In a meat grinder, the auger pushes meat forward and is itself pushed back against the floor of the head. A loose ring between the two takes that push.

- The head's floor is flat stainless and bronze, from 33 mm across out to an 82 mm bore.
- The auger's collar, polished stainless, 80.4 mm across, turns 3 mm in front of that floor at 165 rpm, either way.
- The auger's 29.9 mm journal passes through.
- Thrust up to 20 kN at work and 50 kN in a jam. That counts all 85 or 217 N m as push on a 28 mm pitch, plus the hand-tightened nut.
- Meat juice, fat, hot alkaline washing; no lubricant. It must come off by hand.
- 3,000 a year, plus spares.

Stainless turning dry on stainless would gall, so this ring should be the soft partner and the cheap one to replace. I mould it in PA6, which slides on polished steel without oil and stands the washing.

The gap fixes the thickness at 3 mm. At 60 mm across, the ring presses on the floor over π/4 × (60² − 33²) = 1,970 mm², so 20 kN gives 10 MPa, and a jam's 50 kN gives 25 for a moment, still below what nylon bears in compression. Its rim moves at about 0.5 m/s. Wear and heat, not strength, will end its life, and how fast is for trials to show.

The bore is 30.4 mm, half a millimetre over the journal, so a wet ring slips on and off with the fingers. Both faces are flat and alike: it cannot be fitted the wrong way round.

CAD program (FreeCAD, mm):

```python
"""Thrust washer."""

import FreeCAD as App
import Part
from FreeCAD import Vector

TAIL_D = 30
WASHER_D, WASHER_BORE, WASHER_T = 60, TAIL_D + 0.4, 3

disc = Part.makeCylinder(WASHER_D / 2, WASHER_T)
bore = Part.makeCylinder(WASHER_BORE / 2, WASHER_T + 2, Vector(0, 0, -1))

result = disc.cut(bore)
Part.show(result)
```
